This panel closes a carrier's control tower and holds the driver's controls. Coordinates: x rearward from the drive axis, y right from the middle, z up from the tower tubes' tops.

- Seats: level 30 mm tubes at y ±300, straight from x 131 to 367.
- Handrail feet, 27 mm, at x 215, y ±300.
- Front face leans back 4.5° through x 75, z -15. M8 screws: y 36 and 230, z -26; y -266, z -22.
- Rear face leans forward 13.5° through x 415, z -15. M6 hinge screws: y 0 and ±160, z -26.
- Openings (x, y): 56 at (285, 170), with M6 at ±34, ±24; 13 at (386, 250), with M6 at y ±22; 84 at (360, -60); 80 at (258, -80); 34 at (172, 266) and (170, -30).
- A tank neck 50 wide enters from behind at y -60, its top at z -40.
- Rain, vibration. 60 a year.

One 3 mm S235 sheet does the work of a top and two mounting faces. It is laser-cut with its openings, all but the 84, and bent down at front and rear. The two lips follow the tower's leans, stiffen the top, and take the M8 and hinge screws. It is welded to the tubes.

- Between x 135 and 365 the sheet reaches the tubes' centre lines at y ±300 and rests on them. Elsewhere it narrows to 570 and fits between them, where they bend down.
- At x 215 round-ended tabs, 35 wide, run on to y ±317. They leave 4 mm round each handrail foot for its weld.
- The rear lip's edge would clear the tank's neck by less than 1 mm. A notch 70 wide gives 10 on each side and about 10 above.
- The 84 opening ends 4 mm from the rear bend. Cut before bending, it would lie over the die and be pulled out of round. The laser cuts only a pilot hole there, and a hole cutter opens it to 84 after bending.
- Screw holes are 9 for M8 and 6.6 for M6.

CAD program (build123d, mm):

```python
"""Deck. x and y are as in the brief; z counts from the ground, so the tower tubes' tops, the brief's z 0, lie at 1070. The hoops are those tubes."""

import math
from itertools import pairwise
from build123d import *

RIGHT = Vector(0, 1, 0)
LEFT = Vector(0, -1, 0)
SIDES = (1, -1)


def sin(degrees):
    return math.sin(math.radians(degrees))


def cos(degrees):
    return math.cos(math.radians(degrees))


def tan(degrees):
    return math.tan(math.radians(degrees))


CLEAR = {6: 6.6, 8: 9, 10: 11, 12: 13, 16: 17}
BEND_R = {1.5: 1.5, 2: 2, 3: 3, 4: 4, 5: 6, 6: 8}  # inside radius, by thickness
HOOP_D = 30
HOOP_Y = 300
TOWER_X, TOWER_Z, TOWER_LEAN, HOOP_TOP = 26, 432, 4.5, 1055
SLANT_X = 415
SLANT_LEAN = 13.5
TOWER_HALF = HOOP_Y - HOOP_D / 2
TOWER = Plane((TOWER_X, 0, TOWER_Z), x_dir=LEFT, z_dir=(-cos(TOWER_LEAN), 0, sin(TOWER_LEAN)))  # through the front tubes; its y runs up the slope
SLANT = Plane((SLANT_X, 0, HOOP_TOP), x_dir=RIGHT, z_dir=(cos(SLANT_LEAN), 0, sin(SLANT_LEAN)))  # through the upper rear tubes


def front_x(z):
    return TOWER_X + (z - TOWER_Z) * tan(TOWER_LEAN)


def slant_x(z):
    return SLANT_X + (HOOP_TOP - z) * tan(SLANT_LEAN)


DECK_T, DECK_FRONT_Z, DECK_BACK_Z, DECK_SEAT_X = 3, 1033, 1031, (135, 365)
NECK_NOTCH = (70, -15)  # width and top of the notch in the rear lip, behind the hinge: the fuel tank's neck goes in under it with about 10 to spare
DECK_TOP = HOOP_TOP + HOOP_D / 2 + DECK_T
HANDRAIL_D = 27
HANDRAIL_X = 215
COOLER_SCREWS = [(u, v) for u in (-230, -36) for v in (346, 614)]
DECK_SCREW = (266, 618)
HINGE_V = -27
HINGE_SCREW_V = 16
HINGE_SCREW_U = (-160, 0, 160)
STICK_X = 241
STICK_Y = 170
STICK_OFFSET = 44
STICK_SCREW = (34, 24)
STICK_HOLE_D = 56
THROTTLE_AT = (386, 250)
THROTTLE_SCREW_Y = 22
FUEL_NECK = (360, -60)
BOWL_D = 84
DECK_WIRE_HOLE = (258, -80, 80)
RISER_AT = (172, 266)
RETURN_AT = (170, -30)
HOSE_HOLE_D = 34


def outline(points, corners=()):
    """A closed outline; corners: (index, radius) of those that are rounded."""
    with BuildSketch() as sketch:
        with BuildLine():
            Polyline(*points, close=True)
        make_face()
        for k, radius in corners:
            fillet(sketch.vertices().sort_by_distance(points[k])[0], radius)
    return sketch.sketch


def span(u, v, radius=0):
    """A rectangle from u[0] to u[1] and from v[0] to v[1]."""
    return outline([(u[0], v[0]), (u[1], v[0]), (u[1], v[1]), (u[0], v[1])], [(k, radius) for k in range(4) if radius])


def folded(points, t, radius=None):
    """The section of a bent sheet: one face runs through the points, and the metal lies to its left."""
    radius = radius or BEND_R[t]
    face = [Vector(p) for p in points]
    ways = [(b - a).normalized() for a, b in pairwise(face)]
    lefts = [Vector(-w.Y, w.X) for w in ways]
    mitres = [lefts[0], *((a + b) / (1 + a.dot(b)) for a, b in pairwise(lefts)), lefts[-1]]
    other = [p + m * t for p, m in zip(face, mitres)]
    corners = []
    for k, (a, b) in enumerate(pairwise(ways), 1):
        outside = a.cross(b).Z > 0
        corners += [(k, radius + t * outside), (2 * len(face) - 1 - k, radius + t * (not outside))]
    return outline(face + other[::-1], corners)


STICK_CENTRE = STICK_X + STICK_OFFSET
STICK_SCREWS = [(STICK_CENTRE + a * STICK_SCREW[0], STICK_Y + b * STICK_SCREW[1]) for a in SIDES for b in SIDES]
THROTTLE_SCREWS = [(THROTTLE_AT[0], THROTTLE_AT[1] + s * THROTTLE_SCREW_Y) for s in SIDES]

with BuildPart() as deck:
    extrude(Plane.XZ * folded([(slant_x(DECK_BACK_Z), DECK_BACK_Z), (slant_x(DECK_TOP), DECK_TOP), (front_x(DECK_TOP), DECK_TOP), (front_x(DECK_FRONT_Z), DECK_FRONT_Z)], DECK_T), TOWER_HALF, both=True)
    with BuildSketch(Plane.XY.offset(DECK_TOP - DECK_T)):  # the edges that lie on the hoops, and the handrail's feet
        add(span(DECK_SEAT_X, (-HOOP_Y, HOOP_Y), 8))
        with Locations((HANDRAIL_X, 0)):
            SlotCenterToCenter(2 * HOOP_Y, HANDRAIL_D + 8, rotation=90)
    extrude(amount=DECK_T)
    with BuildSketch(Plane.XY.offset(DECK_TOP - DECK_T)):
        for d, places in ((CLEAR[6], THROTTLE_SCREWS + STICK_SCREWS), (CLEAR[12], [THROTTLE_AT]), (HOSE_HOLE_D, [RISER_AT, RETURN_AT]), (STICK_HOLE_D, [(STICK_CENTRE, STICK_Y)]),
                          (BOWL_D, [FUEL_NECK]), (DECK_WIRE_HOLE[2], [DECK_WIRE_HOLE[:2]])):
            with Locations(*places):
                Circle(d / 2)
    extrude(amount=DECK_T, mode=Mode.SUBTRACT)
    with Locations(TOWER), Locations(*COOLER_SCREWS[1::2], DECK_SCREW):
        Hole(CLEAR[8] / 2, 2 * DECK_T)
    with Locations(SLANT), Locations(*[(u, HINGE_V + HINGE_SCREW_V) for u in HINGE_SCREW_U]):
        Hole(CLEAR[6] / 2, 2 * DECK_T)
    width, top = NECK_NOTCH
    extrude(SLANT * span((FUEL_NECK[1] - width / 2, FUEL_NECK[1] + width / 2), (top - 30, top), 5), DECK_T, dir=-SLANT.z_dir, mode=Mode.SUBTRACT)

result = deck.part
```
